A robotic mower's blade motor sits in a round plastic cup that slides up and down through the floor of the sealed chassis. We need the seal between them. Grass, grit and splashes come from below.

Datum: the cup's axis and the top of the floor. The cup moves 25 mm without turning, and is 75.4 to 75.9 mm across where the seal touches it. The floor is 3.5 mm thick with an 82 mm hole. On it stands a ring of 89.3 mm inside diameter. A sleeve above presses down with a round bead, 1 mm wide, at 42.7 mm radius and 1.5 mm above the floor; the rest of its foot is at 2 mm.

The owner moves the cup by hand perhaps weekly, and grease won't last. Run dry, the seal may drag 16 N at most and must never jam. 30,000 a year.

Outdoors, with water and little grease, EPDM lasts. I take 60 Shore A and press it from a weighed charge. The mould parts under the rim and at the lip's end, away from the sealing edge.

The flat rim is 88.8 mm across, so the floor's ring centres it, and 2 mm thick. The bead squeezes it to 1.5 mm and seals it to the floor.

From the rim a lip hangs 3.2 mm down into the hole, tapering to 0.8 mm. Its free bore is 74 mm, so it presses on the cup with 0.7 to 0.95 mm of interference over the whole travel. The touching land is only 0.6 mm high, to keep drag down.

Jamming is the danger when the cup rises dry and pushes the lip up. From the middle of its root, the fitted lip reaches about 2.6 mm inwards but 3.9 mm down, so it would wedge only at a friction above 1.5. I estimate 14 N of dry drag, still to be tested.

The model, in CadQuery:

```python
"""Cup wiper. EPDM, 60 Shore A. The sleeve's bead holds its flat rim; its tapered lip trails down along the cup, so that it can't turn over and wedge when it runs dry."""

import cadquery as cq

CUP_R = 38
WIPER_T = 2
WIPER_R = 44.4
WIPER_HELD_R = 41

WIPER_BORE = 2 * CUP_R - 2
WIPER_KNEE_R, WIPER_HEEL_R, WIPER_DROP, WIPER_TIP, WIPER_LAND, WIPER_ROUND = 39.9, WIPER_HELD_R - 0.3, 3.2, 0.8, 0.6, 0.5  # the wiper's lip

bore = WIPER_BORE / 2
wiper = (
    cq.Workplane("XZ")
    .polyline([
        (WIPER_R, 0),
        (WIPER_R, WIPER_T),
        (WIPER_KNEE_R, WIPER_T),
        (bore, WIPER_LAND - WIPER_DROP),
        (bore, -WIPER_DROP),
        (bore + WIPER_TIP, -WIPER_DROP),
        (WIPER_HEEL_R, 0),
    ])
    .close()
    .revolve(360, (0, 0, 0), (0, 1, 0))
    # the lip's knee and heel
    .edges("%CIRCLE")
    .filter(lambda e: WIPER_KNEE_R - 0.1 < e.radius() < WIPER_HEEL_R + 0.1)
    .fillet(WIPER_ROUND)
)

result = wiper
```
